Requirements for a one-way valve in a pool robot's dirt basket:
- It lets about 12 m³/h of water up through a flat-topped inlet, and falls shut by itself when the pump stops, so that dirt stays in.
- The opening is 158 × 26 mm. With its centre as datum, the clamping line runs parallel to the long side at y 22 mm.
- There, three collars, 4.4 mm across and 1.25 mm high, stand at x 0 and ±60 mm, each on its own post, about 6 mm across and level with the inlet's top. A clamp strip 10 mm wide is screwed down on them.
- The valve must swing up about 70° in a gentle flow.
- It works in chlorinated water with sand and leaves.
- One per robot, 10,000 a year.

A sheet that bends along its clamped edge needs no hinge pin, which sand would jam. Silicone stays soft in chlorinated water and is a little heavier than water, so the flap sinks shut.

It is cut from 1.5 mm sheet with a steel rule, since it has only an outline and three holes. The collars stop the clamp strip at 1.25 mm, so the rubber is squeezed by 17% on the three posts and held there without being cut through. Between the posts nothing lies under it, and the strip only keeps it down.

The outline is 168 × 45 mm with 4 mm corners. It overlaps the opening by about 5 mm at both ends and along the free edge, so it still covers when it lands a little askew. On the other side it runs to the far edge of the clamp strip. The holes are 4.6 mm, which leaves 0.1 mm round each collar and puts the flap in its place.

CAD program (CadQuery, mm):

```python
"""Inlet flap. The origin is the basket's centre, at the flap's underside; the opening's centre, the brief's datum, lies at y = 4."""

import cadquery as cq

INLET_Y = -98
BASKET_AT = (0, -102, 44)
CHIMNEY_Y = INLET_Y - BASKET_AT[1]
STRIP, STRIP_SCREWS = (140, 10, 1), [(x, CHIMNEY_Y + 22) for x in (-60, 0, 60)]
VALVE = (168, 45, 1.5)
COLLAR_D = 4.4
VALVE_Y = STRIP_SCREWS[0][1] + STRIP[1] / 2 - VALVE[1] / 2

flap = (
    cq.Workplane("XY")
    .box(*VALVE, centered=(True, True, False))
    .edges("|Z")
    .fillet(4)
    .translate((0, VALVE_Y, 0))
)
collar_holes = (
    cq.Workplane("XY")
    .pushPoints(STRIP_SCREWS)
    .circle(COLLAR_D / 2 + 0.1)
    .extrude(VALVE[2])
)

result = flap.cut(collar_holes)
```
